Closes the underside of a folding drone arm, stands on the ground, and has to click the arm open and shut without added pieces. Datum: the arm's pivot, x along the arm, z from the ground, mm.

- Arm: open underside at z 18.6, its channel 11.8 wide inside and its end cup 24.8 across at x 40. Screw bosses end at z 20.7 at (18.6, 0) and (42.5, ±9.3), for 1.4 mm screws. The rotor's bearing tower, 7.4 across at x 40, hangs down to z 15.6, and the head of its turning shaft, 2.8 across, to z 14.6; both must stay clear.
- Motor: 8.5 can at x 27.85, lower end at z 6.9. It must not drop or lean, it needs air, and its two leads turn under it.
- Ground pad: 9 across, 1 thick, glued on at x 27.25.
- Body: a track round the pivot, radius 6 to 7.8, top at z 18.3, with 45° notches 0.45 deep.
- Holding torque: at least 60 mN·m; the rotor's is 6.
- 800,000 a year.

The cover plate already reaches toward the pivot, so it can be the spring as well. It runs on as a tongue 11.5 mm wide and 1.2 mm thick, with a 45° ridge at radius 6.9 that is drawn 0.3 mm below the floor of its notch.

Climbing out lifts the ridge 0.75 mm in all, at an estimated 7 N. That gives 7 × 9 / 2.76 = 23 MPa at the tongue's root, which ABS can bear. With friction the click comes at about 90 mN·m.

Below the plate hangs a hollow wedge, 12.4 mm wide with a 1 mm wall, flat at z 1 for the pad. Two ledges stand 0.25 mm under the motor to trap it, and three ribs round its end keep it upright. Two slots in each side let in air.

The part is moulded, and the mould half that forms the wedge leaves downward. Only the slots need slides.

The model, in CadQuery:

```python
"""Foot. The motor's cover, with the plate that closes the cup and the arm's channel, and ends in the detent's tongue."""

import math
import cadquery as cq

WALL = 1.1  # shells and arms
RIB = 1.0
DRAFT = math.tan(math.radians(1))
FINE_DRAFT = math.tan(math.radians(0.6))  # ribs, bosses and bores
CLEAR = 1.6
HEAD_ROOM = 3.1
REACH = 40  # pivot to rotor
FORK_BOTTOM = 17.8
TRACK_H = 0.5
TONGUE_TIP, TONGUE_T = 5.2, 1.2
RIDGE_R, RIDGE_L, RIDGE_CREST, RIDGE_FLANK = 6.9, 1.6, 0.3, 45
NOTCH_DEPTH, PRELOAD = 0.45, 0.3  # the ridge is drawn free, so far into its notch
ARM_W = 7
ARM_BOTTOM, ARM_TOP = 18.6, 25.2
CUP_R = 13.5
DECK_BOTTOM = 26.9
COVER = 1.0
FOOT_SCREWS = [(18.6, 0), (REACH + 2.5, 9.3), (REACH + 2.5, -9.3)]
FOOT_SCREW_Z, FOOT_BOSS_Z = 19.8, 20.7
FOOT_W, FOOT_BOTTOM, FOOT_HEEL, FOOT_SLOPE = 6.2, 1, 32.6, 41
FOOT_SLOTS, FOOT_SLOT_W, FOOT_SLOT_Z = (26.1, 30.7), 1.1, (8.8, 17.4)
MODULE, GEAR_TEETH, PINION_TEETH = 0.3, 70, 11
MOTOR_X = REACH - MODULE * (GEAR_TEETH + PINION_TEETH) / 2
MOTOR_D = 8.5
MOTOR_L = 20
MOTOR_END_PLAY = 0.25
CRADLE_RIBS, CRADLE_PLAY, CRADLE_TOP = (0, 140, 220), 0.05, 9.5  # in the foot, round the can's lower end


def oblong(x0, x1, y0, y1):
    return [(x0, y0, 0), (x1, y0, 0), (x1, y1, 0), (x0, y1, 0)]


def contour(corners, z=0, inset=0):
    """The wire at height z through corners that run anticlockwise, moved in by inset."""
    points = [cq.Vector(c[0], c[1], z) for c in corners]
    arcs = []
    for k, (_, _, radius) in enumerate(corners):
        come = (points[k] - points[k - 1]).normalized()
        go = (points[(k + 1) % len(points)] - points[k]).normalized()
        turn = math.atan2(come.cross(go).z, come.dot(go))
        inward = cq.Vector(0, 0, 1).cross(come + go).normalized()
        tip = points[k] + inward * (inset / math.cos(turn / 2))
        radius = max(radius - math.copysign(1, turn) * inset, 0.15) if radius else 0
        leg = radius * abs(math.tan(turn / 2))
        middle = tip + inward * math.copysign(radius / math.cos(turn / 2) - radius, turn)
        arcs.append((tip - come * leg, middle, tip + go * leg))
    edges = []
    for arc, following in zip(arcs, arcs[1:] + arcs[:1]):
        if (arc[0] - arc[2]).Length > 1e-6:
            edges.append(cq.Edge.makeThreePointArc(*arc))
        edges.append(cq.Edge.makeLine(arc[2], following[0]))
    return cq.Wire.assembleEdges(edges)


def stack(corners, *levels):
    """An outline lofted straight through levels (z, inset): draft, chamfers and lead-ins."""
    return cq.Solid.makeLoft([contour(corners, z, inset) for z, inset in levels], True)


def drafted(corners, z0, z1, inset=0, slope=DRAFT):
    """An outline extruded from z0 to z1, narrowing by its draft."""
    return stack(corners, (z0, inset), (z1, inset + slope * abs(z1 - z0)))


def rib(x0, x1, y0, y1, tip, root):
    """An upright rib or slot of these sizes at the height of its tip, thickening toward its root."""
    return stack(oblong(x0, x1, y0, y1), (tip, 0), (root, -FINE_DRAFT * abs(root - tip)))


def boss(d, tip, root, at=(0, 0)):
    """A boss, d across at its tip and thickening toward its root."""
    height = tip - root
    return cq.Solid.makeCone(d / 2 + FINE_DRAFT * height, d / 2, height, cq.Vector(*at, root), cq.Vector(0, 0, 1))


def foot_body(inset=0):
    """The wedge under the cup: round about the motor, sloping up to the cup's outer edge."""
    inner, outer = MOTOR_X - FOOT_W - 0.15, REACH + CUP_R - 1.4
    plan = [(inner, -FOOT_W, FOOT_W - 0.2), (outer, -FOOT_W, 4), (outer, FOOT_W, 4), (inner, FOOT_W, FOOT_W - 0.2)]
    slope, bottom = math.radians(FOOT_SLOPE), FOOT_BOTTOM + inset
    heel, top = FOOT_HEEL - inset * math.tan(slope / 2), bottom + 30 * math.tan(slope)
    side = (
        cq.Workplane("XZ", origin=(0, 10, 0))
        .polyline([(0, bottom), (heel, bottom), (heel + 30, top), (0, top)])
        .close()
        .extrude(20)
        .edges(cq.selectors.NearestToPointSelector((heel, 0, bottom)))
        .fillet(2)
    )
    body = drafted(plan, ARM_BOTTOM + 2 * bool(inset), bottom - 1, inset, FINE_DRAFT * 1.2)
    return cq.Workplane(obj=body).intersect(side)


def detent_ridge(crest, root, length):
    """A ridge along +x, pointing down: the tongue's, or the notch that it sits in."""
    narrow = RIDGE_CREST / 2
    wide = narrow + (root - crest) / math.tan(math.radians(RIDGE_FLANK))
    return (
        cq.Workplane("YZ", origin=(RIDGE_R - length / 2, 0, 0))
        .polyline([(-narrow, crest), (narrow, crest), (wide, root), (-wide, root)])
        .close()
        .extrude(length)
    )


def foot_slots():
    """The cooling slots in the +y side, as far as the slide's blades reach."""
    upright = cq.Location(cq.Plane.named("ZX"))
    return [
        drafted(oblong(*FOOT_SLOT_Z, x - FOOT_SLOT_W / 2, x + FOOT_SLOT_W / 2), FOOT_W + 2, FOOT_W - 2.2, -0.04).moved(upright)
        for x in FOOT_SLOTS
    ]


half, can, tongue = ARM_W - WALL - 0.15, MOTOR_D / 2 + CRADLE_PLAY, ARM_BOTTOM + TONGUE_T

# trap the motor, and keep it upright
stop = rib(MOTOR_X + 0.1, MOTOR_X + 1.1, 3.2, FOOT_W, DECK_BOTTOM - MOTOR_L - MOTOR_END_PLAY, FOOT_BOTTOM)
ledges = cq.Workplane(obj=stop).union(stop.mirror("XZ"))
cradle = stack(
    oblong(can, can + 2, -RIB / 2, RIB / 2),
    (FOOT_BOTTOM, -0.07),
    (CRADLE_TOP - 0.6, 0.02),
    (CRADLE_TOP, 0.25),
)
for a in CRADLE_RIBS:
    ledges = ledges.union(cradle.moved(cq.Location(cq.Vector(MOTOR_X, 0, 0), cq.Vector(0, 0, 1), a)))
ledges = ledges.intersect(foot_body(0.5))

# the plate, open over the motor
channel = cq.Workplane(origin=(TONGUE_TIP, 0, ARM_BOTTOM)).box(
    REACH - TONGUE_TIP, 2 * half, COVER, centered=(False, True, False)
)
opening = cq.Workplane(origin=(MOTOR_X - 0.4, 0, ARM_BOTTOM)).box(5.2, 2 * ARM_W, 3 * COVER)
foot = (
    cq.Workplane(origin=(REACH, 0, ARM_BOTTOM))
    .circle(CUP_R - WALL - 0.15)
    .extrude(COVER)
    .union(channel)
    .cut(opening)
)

# the tongue and its ridge
foot = foot.union(
    cq.Workplane(origin=(TONGUE_TIP, 0, ARM_BOTTOM)).box(
        MOTOR_X - FOOT_W + 0.4 - TONGUE_TIP, 2 * half, TONGUE_T, centered=(False, True, False)
    )
)
root_ease = (  # eases the tongue's root
    cq.Workplane("XZ", origin=(*FOOT_SCREWS[0], 0))
    .polyline([
        (0, tongue - 0.1),
        (HEAD_ROOM / 2 + 1.6, tongue - 0.1),
        (HEAD_ROOM / 2 + 1.1, tongue + 0.15),
        (HEAD_ROOM / 2 + 0.85, tongue + 0.6),
        (0, tongue + 0.6),
    ])
    .close()
    .revolve(360, (0, 0, 0), (0, 1, 0))
)
foot = foot.union(root_ease)
foot = foot.union(detent_ridge(FORK_BOTTOM + TRACK_H - NOTCH_DEPTH - PRELOAD, ARM_BOTTOM + 0.1, RIDGE_L))

# the motor's cover and the screw bosses
foot = foot.union(foot_body())
for at in FOOT_SCREWS:
    foot = foot.union(boss(HEAD_ROOM + 1.8, FOOT_BOSS_Z, ARM_BOTTOM + 0.3, at))
foot = foot.cut(foot_body(COVER)).union(ledges)

# screw holes, counterbored from below
for at in FOOT_SCREWS:
    foot = foot.cut(boss(HEAD_ROOM, FOOT_SCREW_Z, ARM_BOTTOM - 1, at))
foot = foot.cut(
    cq.Workplane(origin=(0, 0, ARM_BOTTOM)).pushPoints(FOOT_SCREWS).circle(CLEAR / 2).extrude(ARM_TOP - ARM_BOTTOM)
)

for slot in foot_slots():
    foot = foot.cut(slot).cut(slot.mirror("XZ"))

result = foot
```
